This is the springy link between chest and right hip in a worn back support. It should bow in a lift, yet last 200,000 lifts.

Datum: the chest pivot, x outward, y down, z forward. There the rod lies along x in a 7.1 mm bore, 24 mm long and centred on the datum. A 3 mm pin crosses it at x = -4.5, leaning 15° from z toward -y. At the hip it ends in a sleeve of 7.05 mm bore about the point (106, 476, 7), running along (-0.11, 0.97, 0.22), from 28 mm before that point to 8 mm past it. The first 10 mm of this bore is a plastic liner, so that nothing frets the rod at the mouth; the last 10 mm is steel, and between them the bore is relieved to 7.5 mm. A 3 mm pin crosses it 4 mm past the point, along (0.99, 0.12, -0.01).

Keep clear of the ribs: at least 85 mm out at y = 120, and 100 mm at y = 345. Each lift takes the bending moment at the sleeve's mouth from about 3 to 23 Nm; the lower pin carries 7 Nm of twist. Sweat reaches it. 250 a year.

Both bores ask for a 7 mm rod, so the question is whether 7 mm lasts. Its section modulus is 33.7 mm³, and 23 Nm gives 680 MPa at the sleeve. That calls for oil-tempered spring wire of 1,700 MPa, shot-peened; I estimate that it then uses 0.73 of its fatigue strength. A fatigue test must confirm it.

Three bends make the path. The first, 87° on a 33 mm radius, turns the rod from the chest pivot down the body. Two wide ones, 17° on 230 mm and 33° on 300 mm, carry it outside the ribs and back in line with the sleeve.

Both 3 mm cross holes lie near the ends, where little bending is left. The lower one carries the twist, so it is countersunk to 4.4 mm at both ends, which takes away the sharp edge. The order matters: bend cold, relieve, drill and countersink, then peen, so that the holes' edges are peened too. Powder coating keeps sweat off between the ends; both ends are masked, so that they still fit their bores. That leaves bare steel at the sleeve's mouth, where the stress is highest, and rust pits there would undo the 0.73. So both ends go in with water-resistant grease, and a bead of elastic sealant closes the sleeve's mouth onto the coating, which starts 37 mm from the rod's lower end, 1 mm outside the mouth. Sealant doesn't stick to grease, so what squeezes out is first wiped off the mouth and the coating with solvent. The sleeve's outside stays free of grease, because the hip joint clamps it by friction. The fatigue test must be run with this seal in place and wetted with salt water.

The model, in CadQuery:

```python
"""Right torso rod. Oil-tempered spring wire, EN 10270-2 VDSiCr of 1,700 MPa, shot-peened. At the liner a lift takes it from 85 to 680 MPa:
that uses 0.73 of its fatigue strength, and would use 0.88 unpeened.
Powder-coated except at both ends, which go in greased; the sleeve's mouth is then wiped with solvent and sealed onto the coating."""

import cadquery as cq

PITCH_WORN = -15
ROD_WORN = 37.5
ROD_PIN_D = 3
PITCH_PIN_X = -4.5
ROD_D, ROD_BACK, ROD_FOOT = 7, 10, 136
ROD_BENDS = [(55, 0, 87, 33), (21, -126, 17, 230), (58, 180, 33, 300)]
SOCKET_END = 8
ROLL_PIN_X = 4
ROLL_PIN_SINK_D = 4.4  # the rod's hole is countersunk at both ends and then peened, so that the pin bears on no sharp edge


def put(x=0, roll=0):
    """A step along x from one frame to the next, then a roll about x."""
    return cq.Location((x, 0, 0), (roll, 0, 0))


def position(frame):
    return cq.Vector(*frame.toTuple()[0])


def bent(bends, before, after):
    """The frame at the end of a bent bar's last bend, and the bar's path."""
    frame, start, edges = put(), position(put(-before)), []
    for straight, turn, angle, r in bends:
        frame = frame * put(straight, turn)
        middle, end = (
            frame * cq.Location((0, r, 0), (0, 0, a)) * cq.Location((0, -r, 0))
            for a in (angle / 2, angle)
        )
        edges += [
            cq.Edge.makeLine(start, position(frame)),
            cq.Edge.makeThreePointArc(position(frame), position(middle), position(end)),
        ]
        frame, start = end, position(end)
    edges.append(cq.Edge.makeLine(start, position(frame * put(after))))
    return frame, cq.Wire.assembleEdges(edges)


end, path = bent(ROD_BENDS, ROD_BACK, ROD_FOOT + SOCKET_END)
foot = end * put(ROD_FOOT, ROD_WORN)
roll_pin = foot * put(ROLL_PIN_X)

rod = (
    cq.Workplane("YZ", origin=(-ROD_BACK, 0, 0))
    .circle(ROD_D / 2)
    .sweep(path)
    .faces("%PLANE")
    .edges()
    .chamfer(0.5)
)

# pin holes
for pin in (put(PITCH_PIN_X, -PITCH_WORN), roll_pin):
    rod = rod.cut(cq.Workplane(cq.Plane(pin)).circle(ROD_PIN_D / 2).extrude(ROD_D, both=True))

# 90 degree countersinks, each cone running on out of the rod
for way in (1, -1):
    tip = cq.Vector(0, 0, way * (ROD_D - ROLL_PIN_SINK_D) / 2)
    sink = cq.Solid.makeCone(0, ROD_D, ROD_D, tip, cq.Vector(0, 0, way))
    rod = rod.cut(cq.Workplane(obj=sink.moved(roll_pin)))

result = rod
```
